In an animatronic neck, this piece turns with an upright 22 mm shaft and carries the nodding head ahead of it; 20 are made a year. Measured from the shaft's axis, the nodding axis lies 100 ahead and 33.3 above the piece's top, in two pillow blocks centred 105 to each side, each with a 127 × 38 foot and two M10 bolts 95 apart fore and aft. A lever hangs from the nodding axis, 46 to 58 left of centre, and sweeps from 20 ahead to 46 behind that axis as it passes this level; the neck with its lever is slid in from the front. Two 6 mm upright plates, 17 to 23 each side of centre, stand between 40 and 140 behind the shaft and carry a motor and springs, while the left pillow block, the harder loaded one, puts 430 N down and 620 N forward on its seat.

The piece is a flat fork: two arms under the pillow blocks, an open front for the neck and its lever, and a tail for the upright plates. It is laser-cut from 10 mm S355, so all holes and edges come from one cut and both bearing seats lie in one plane.

Each arm is 40 wide for the 38 mm foot, and ends 165 ahead of the shaft, just past the foot. The opening between them is 170 wide and starts 20 ahead of the shaft, which clears the lever by 34 mm. At its root the left arm carries 430 N × 80 mm + 620 N × 38 mm = 58 Nm. On a modulus of 40 × 10² / 6 = 667 mm³ that is 87 MPa.

The shaft's hole is 22.2, a close fit for welding. The four bolt holes are 11. The tail is 100 wide and ends square at 140, where the upright plates are welded. The other corners are rounded by 8 mm.

The part in build123d (millimetres):

```python
"""Yoke deck. Ahead is -y and left is +x; the shaft's axis stands at x = 0, y = -120, and the top is z = 10."""

from collections import namedtuple
from build123d import *

WELD_PLAY = 0.2
YAW_AT = Vector(0, -120, 0)
PITCH_AT = Vector(0, -220, 820)
MAIN_SHAFT = 20
SHOULDER = 2
UCP_HOLES = 95
PILLOW_X = 105
DECK = 10
DECK_ARM = 40
DECK_Y = (-285, -140, -85, 20)
DECK_TAIL = 100
Thread = namedtuple("Thread", "pitch clear head key flats hexagon thin lock")
THREADS = {3: Thread(0.5, 3.4, 5.5, 2.5, 5.5, 2, 1.8, 4), 4: Thread(0.7, 4.5, 7, 3, 7, 2.8, 2, 5), 5: Thread(0.8, 5.5, 8.5, 4, 8, 3.5, 2.7, 6),
           6: Thread(1, 6.6, 10, 5, 10, 4, 3.2, 7), 8: Thread(1.25, 9, 13, 6, 13, 5.3, 4, 9.2), 10: Thread(1.5, 11, 16, 8, 16, 6.4, 5, 11.4),
           12: Thread(1.75, 13.5, 18, 10, 18, 7.5, 6, 13)}


def holes(diameter, *spots):
    with BuildSketch(mode=Mode.PRIVATE) as pattern:
        with Locations(*spots):
            Circle(diameter / 2)
    return pattern.sketch


def square(width, height=None):
    return [(x * width / 2, y * (height or width) / 2) for x in (1, -1) for y in (1, -1)]


PILLOW_BOLTS = [(x, PITCH_AT.Y + y) for x, y in square(2 * PILLOW_X, UCP_HOLES)]

front, fork, shoulder, rear = DECK_Y
inner, outer = PILLOW_X - DECK_ARM / 2, PILLOW_X + DECK_ARM / 2
half = [(inner, fork), (inner, front), (outer, front), (outer, shoulder - 40), (DECK_TAIL / 2, shoulder + 10), (DECK_TAIL / 2, rear)]
with BuildPart() as deck:
    with BuildSketch() as outline:
        Polygon(*half, *((-x, y) for x, y in half[::-1]), align=None)
        fillet([v for v in outline.vertices() if v.Y < rear], 8)
        add(holes(THREADS[10].clear, *PILLOW_BOLTS) + holes(MAIN_SHAFT + SHOULDER + WELD_PLAY, YAW_AT), mode=Mode.SUBTRACT)
    extrude(amount=DECK)

result = deck.part
```
